- Two of these form the long sides of a covered trough above an alternator, where 480 V copper bars run. Fingers must stay out. 800 a year.
- Datum: x from the trough's middle, y from the shaft's plane, z from the ground.
- Ends: two upright steel sheets, faces at y ±477, with M5 threads at x ±225, z 1900 and 2290.
- Floor: its skirts' outer faces lie at x ±208, with screws at y ±350, z 1837. Lid: underside at z 2373, with screws at y ±350, z 2360.
- Two steel bridges carry the bars between the walls, at y −250 and 105. Each is held by M6 bolts at z 2217 and 2239.
- Each wall holds two cable saddles inside, with screws at y ±160, z 2130.
- Worst load, the first peak of a short circuit: bars 70 mm apart push sideways with 2×10⁻⁷ × (6300 × 2√2)² / 0.07 × 0.46 m = 0.42 kN.

The wall closes off live bars and carries the bridges under them. One sheet of 2 mm DC01, laser-cut, folded and powder coated, does both.

- It spans the full 954 mm between the end sheets and is 545 mm high, from the floor's skirt to 3 mm under the lid.
- Both ends fold outward by 30 mm. The M5 screws are therefore reached from outside the trough, away from the bars.
- The bridges do not stand symmetrically. I repeat their holes at y ±250 and ±105, so the same piece, turned round, serves as the other wall. Four of the eight holes stay empty, and at 6.6 mm they pass no finger.
- A short circuit pushes the wall sideways about 130 mm below the lid's screws. Lid, floor and bridges tie the two walls together. How far the sheet gives is to be tested.
- Holes for the lid and the saddles are small, so that screws form their own threads.

The part in FreeCAD (millimetres):

```python
"""Trough wall."""

import FreeCAD as App
import Part
from FreeCAD import Vector


def about(middle, size):
    return middle - size / 2, middle + size / 2


def grid(us, vs):
    return [(u, v) for u in us for v in vs]


X, Y, Z = Vector(1, 0, 0), Vector(0, 1, 0), Vector(0, 0, 1)
SIDES = (-1, 1)  # near, far
SHEET = 2
BEND = {2: 2, 3: 3, 4: 4, 5: 5, 6: 8, 12: 20}  # thickness: inside radius
CLEAR = {4: 4.5, 4.8: 5.5, 5: 5.5, 6: 6.6, 6.3: 7, 8: 9, 10: 11, 12: 13.5, 16: 17.5, 20: 22}
PILOT = {4.8: 3.8, 6.3: 5, 8: 6.4}  # for thread-forming screws
SKID_HALF = 762
CRANK_Z = 1430
COLLAR_TOP = 412
BOX_Z = (1430, 2375)
BOX_DEPTH = 282
PEDESTAL_T = 3
BAR_T = 10
BAR_Z = 2325
INSULATOR_H = 50
LUG_Y = 105
BRIDGE_Y = -250
TROUGH_X = (840, 1260)
TROUGH_FLOOR = CRANK_Z + COLLAR_TOP + 8
TIE_FOOT = 3


def drill(spots, diameter, way, depth=8):
    """Holes from their seats down, along way."""
    return [Part.makeCylinder(diameter / 2, depth, spot, way) for spot in spots]


TROUGH_HALF, TROUGH_W = SKID_HALF - BOX_DEPTH - PEDESTAL_T, TROUGH_X[1] - TROUGH_X[0]
FLOOR_SCREWS = [Vector(TROUGH_W / 2, y, z) for y, z in grid(about(0, 700), [TROUGH_FLOOR - 13])]
LID_SCREWS = [Vector(TROUGH_W / 2 + SHEET, y, z) for y, z in grid(about(0, 700), [BOX_Z[1] - 15])]
BRIDGE_Z = BAR_Z - BAR_T - INSULATOR_H
BRIDGE_BOLTS = [
    Vector(TROUGH_W / 2, side * y, z)
    for side in SIDES
    for y, z in grid((BRIDGE_Y, LUG_Y), (BRIDGE_Z - 26, BRIDGE_Z - 48))
]

face = TROUGH_W / 2 - SHEET
SADDLE_BOLTS = [Vector(face - TIE_FOOT, y, z) for y, z in grid(about(0, 320), [2150 - 20])]

# the folded sheet
bottom, top = TROUGH_FLOOR - 25, BOX_Z[1] - SHEET - 3
inside = TROUGH_HALF - SHEET
corners = [
    (face + 30, TROUGH_HALF),
    (face, TROUGH_HALF),
    (face, -TROUGH_HALF),
    (face + 30, -TROUGH_HALF),
    (face + 30, -inside),
    (face + SHEET, -inside),
    (face + SHEET, inside),
    (face + 30, inside),
]
points = [Vector(x, y, bottom) for x, y in corners]
wall = Part.Face(Part.makePolygon(points + points[:1])).extrude(Z * (top - bottom))

# the bends, outside and inside
for x, radius in ((face, BEND[SHEET] + SHEET), (face + SHEET, BEND[SHEET])):
    edges = [e for e in wall.Edges if abs(e.CenterOfMass.x - x) < 0.01 and abs(e.CenterOfMass.y) > 1]
    wall = wall.makeFillet(radius, edges)

holes = drill(FLOOR_SCREWS, CLEAR[4.8], -X)
for side in SIDES:
    trough_screws = [Vector(x, side * inside, z) for x, z in grid([TROUGH_W / 2 + 15], (1900, 2290))]
    holes += drill(trough_screws, CLEAR[4.8], Y * side)
holes += drill(LID_SCREWS, PILOT[4.8], -X)
holes += drill(SADDLE_BOLTS, PILOT[6.3], X)
holes += drill(BRIDGE_BOLTS, CLEAR[6], -X)
wall = wall.cut(holes)

result = wall
Part.show(result)
```
